- Floor of a 4U rack power unit; a row of four plug-in modules stands on it.
- Datum: x from the centre line, y back from the unit's front, z up from the floor's top face.
- Side sheets: inner faces at x ±219, lower edges at z -1. M3 clearance holes at y 15, 140, 250, z 7, reachable only from outside.
- Rear panel: inner face at y 321, 3.3 mm holes at x -107, 0, 107, z 7. Its side legs fill the corners behind y 308.
- Five upright guides of 1 mm galvanised steel at x -214, -107, 0, 107, 214. Each has six tabs, 8 mm long, reaching z -1, at 46 mm pitch from y 19 (from y 8 on the right-hand guide). The middle three have another at y 306. All five are welded into the deck above too, whose underside is at z 41.5.
- Load: up to 71 N from the modules, plus a share of the 32 kg unit through the guides. Sag under 0.8 mm.
- 3,000 a year, dry indoor air.

The guides are galvanised steel and have to become one structure with the floor, so I use the same material, 1 mm DX51D, and weld the tabs in. Slots of 1.2 x 8.4 mm take the 1 x 8 mm tabs with a little play, and the tabs end flush underneath.

Turned-up flanges, 14 mm high, stiffen both sides and the back and meet the neighbours' holes. The side screws can't be held from inside, so the thread has to be in the flange. Plain sheet gives an M3 screw two turns; a formed collar makes the thread 2.1 mm deep, about four turns. The rear flange has plain 3.3 mm holes for rivets.

The side flanges stop at y 305, 3 mm short of the rear panel's legs. The blank is turret-punched, collars included, and then bent, which needs no dedicated die at 3,000 a year.

CAD program (CadQuery, mm):

```python
"""Base, top face at z = 0; the sides are screwed to tapped collars in its flanges"""

import math
import cadquery as cq

W, D = 442, 323
T = 1                                       # sheet
BEND = 2 * T                                # outside radius of every bend in it
WALL = W / 2 - 2 * T                        # inner face of a side
DECK_END = D - 2 * T - BEND
FLANGE, FIXING_UP, RIVET_HOLE, COLLAR_H = 14, 8, 3.3, 1.1
DECK_SCREW_Y = (15, 140, 250)
BAY = 107
DIVIDER_X = [BAY * (i - 2) for i in range(5)]
TAB = 8                                     # tabs of a guide, welded into this floor and the deck above: the bays form one stiff box
TABS_LOW, TABS_HIGH = ([first + 46 * i for i in range(6)] for first in (19, 8))
KEEL_X = DIVIDER_X[1:4]
KEEL_TAB = 306


def flange(plane, corner, width):
    """A bend with its leg; corner is where the two outer faces meet."""
    s = math.sqrt(0.5)
    return (
        cq.Workplane(plane, origin=corner)
        .moveTo(-BEND, T)
        .lineTo(-BEND, 0)
        .threePointArc((BEND * (s - 1), BEND * (1 - s)), (0, BEND))
        .lineTo(0, FLANGE)
        .lineTo(-T, FLANGE)
        .lineTo(-T, BEND)
        .threePointArc((-BEND + T * s, BEND - T * s), (-BEND, T))
        .close()
        .extrude(width / 2, both=True)
    )


# The last guide of a row stands on its head.
tab_slots = [(x, y) for x in DIVIDER_X for y in (TABS_HIGH if x == DIVIDER_X[4] else TABS_LOW)]
tab_slots += [(x, KEEL_TAB) for x in KEEL_X]

end, width = D - 18, 2 * (WALL - BEND - T)

plate = (
    cq.Workplane("XY", origin=(0, BEND, -T))
    .box(2 * (WALL - BEND), DECK_END - BEND, T, centered=(True, False, False))
    .cut(cq.Workplane("XY").pushPoints(tab_slots).rect(T + 0.2, TAB + 0.4).extrude(-T))
)

back = DECK_END + BEND
rivet_holes = (
    cq.Workplane("XZ", origin=(0, back, 0))
    .pushPoints([(x, FIXING_UP - T) for x in KEEL_X])
    .circle(RIVET_HOLE / 2)
    .extrude(T)
)
back_flange = flange("YZ", (0, back, -T), width).cut(rivet_holes)

screws = cq.Workplane("YZ", origin=(WALL, 0, 0)).pushPoints([(y, FIXING_UP - T) for y in DECK_SCREW_Y])
collars = screws.circle((3 + T) / 2).extrude(-(T + COLLAR_H))
bores = screws.circle(3 / 2).extrude(-(T + COLLAR_H))
side_flange = flange("XZ", (WALL, (BEND + end) / 2, -T), end - BEND).union(collars).cut(bores)

result = plate.union(back_flange).union(side_flange).union(side_flange.mirror("YZ"))
```
